This is the bell of a water-driven fire alarm, mounted on an outside wall.

Datum: the centre of the end face of a 16 mm post, z toward the wall. The bell is held there by one M6 screw with a 12 mm head. The wall is at z = 52. A round plate, 198 mm across, lies on the wall, and the bell should reach close to the wall round it to keep rain off the hammer.

The hammer is a loose ring on an arm that turns about an axis parallel to the post, 63 mm above it. The ring works between z = 16.4 and 25.9. Flung out, its edge reaches 109 mm from the post's axis. Knocked fully back, it reaches 101 mm. It must strike once a turn and never jam.

We need 1,200 a year.

The hammer's two reaches fix the radius: the inner wall must lie between 101 and 109 mm. At 106 mm the flung ring overlaps it by 3 mm and strikes. Knocked back, it clears the wall by 5 mm, so it can't jam.

The bell is spun from 2 mm aluminium 5052, which forms well and stands the weather under paint. It is 216 mm outside.

The inner corner has a 16 mm radius. That is easy to spin, and it ends just before the ring's track at z = 16.4, so the ring meets the straight wall.

The skirt reaches z = 50. It surrounds the wall plate with 7 mm to spare and stops 2 mm short of the wall.

The middle stays flat for the post and the screw, with a 6.6 mm hole. How loud it is must be tested.

The part in FreeCAD (millimetres):

```python
"""Gong. The origin is the centre of the post's end face, as in the brief, but z points away from the wall."""

import math

import FreeCAD as App
import Part
from FreeCAD import Vector

GONG_R = 108
GONG_T = 2
GONG_DEEP = 50
GONG_CORNER = 16
GONG_HOLE = 6.6


r, t = GONG_R, GONG_T
bend_x = r - t - GONG_CORNER
c45 = math.cos(math.radians(45))

p1 = Vector(GONG_HOLE / 2, 0, 0)
p2 = Vector(bend_x, 0, 0)
p3 = Vector(r - t, 0, -GONG_CORNER)
p4 = Vector(r - t, 0, -GONG_DEEP)
p5 = Vector(r, 0, -GONG_DEEP)
p6 = Vector(r, 0, -GONG_CORNER)
p7 = Vector(bend_x, 0, t)
p8 = Vector(GONG_HOLE / 2, 0, t)

bend = Vector(bend_x, 0, -GONG_CORNER)
inner_mid = bend + Vector(GONG_CORNER * c45, 0, GONG_CORNER * c45)
outer_mid = bend + Vector((GONG_CORNER + t) * c45, 0, (GONG_CORNER + t) * c45)

profile = Part.Wire([
    Part.LineSegment(p1, p2).toShape(),
    Part.Arc(p2, inner_mid, p3).toShape(),
    Part.LineSegment(p3, p4).toShape(),
    Part.LineSegment(p4, p5).toShape(),
    Part.LineSegment(p5, p6).toShape(),
    Part.Arc(p6, outer_mid, p7).toShape(),
    Part.LineSegment(p7, p8).toShape(),
    Part.LineSegment(p8, p1).toShape(),
])
gong = Part.Face(profile).revolve(Vector(0, 0, 0), Vector(0, 0, 1), 360)

result = gong
Part.show(result)
```
